Four ball valves steer the liquid in a two-piston dispensing pump, and each needs a seat for its 3 mm glass ball, 16,000 a year in all. Each seat goes into a 6 mm hole in a PTFE block, up to a shoulder where a 4.2 mm cage for the ball begins; behind it another part closes the hole's rim, 3.7 mm from the shoulder at the inlets and 3.6 mm at the outlets. Inlet balls close by their weight and outlet balls under a 0.06 N spring, which should open between 6 and 30 kPa; water, ethanol, and acids and alkalis up to 1 mol/L press on ball and seat with 1 bar.

One seat should serve inlets and outlets, since only the way up differs. I turn it from ETFE, which resists these liquids and is stiffer than PTFE, so its cone keeps its shape. Cone and outside are cut in one chucking and run true to each other.

The ball rests in a 90° cone with a 3 mm mouth and a 1.8 mm bore. It touches on a circle of 3 x cos 45° = 2.12 mm, or 3.5 mm². The 0.06 N spring therefore opens at about 17 kPa. With a 2.2 mm bore the ball would sit on the bore's sharp edge instead of the cone.

The outside is 6.09 mm, 0.09 mm tight in the hole, and a chamfer at the mouth's end leads it in. At 1 bar the liquid pushes the seat back with 0.1 x 28 = 2.8 N. If the grip ever yields, the 3.5 mm length lets it move only 0.1 or 0.2 mm before the part behind stops it.

The part in CadQuery (millimetres):

```python
"""Valve seat."""

import cadquery as cq

GRIP = 0.09
SEAT_D = 6
SEAT_H = 3.5
SEAT_BORE = 1.8
SEAT_MOUTH = 3


seat = (
    cq.Workplane("XY")
    .circle((SEAT_D + GRIP) / 2)
    .extrude(-SEAT_H)
    .faces(">Z")
    .edges()
    .chamfer(0.3)
    .faces(">Z")
    .workplane(origin=(0, 0, 0))
    .cskHole(SEAT_BORE, SEAT_MOUTH, 90)
)

result = seat
```
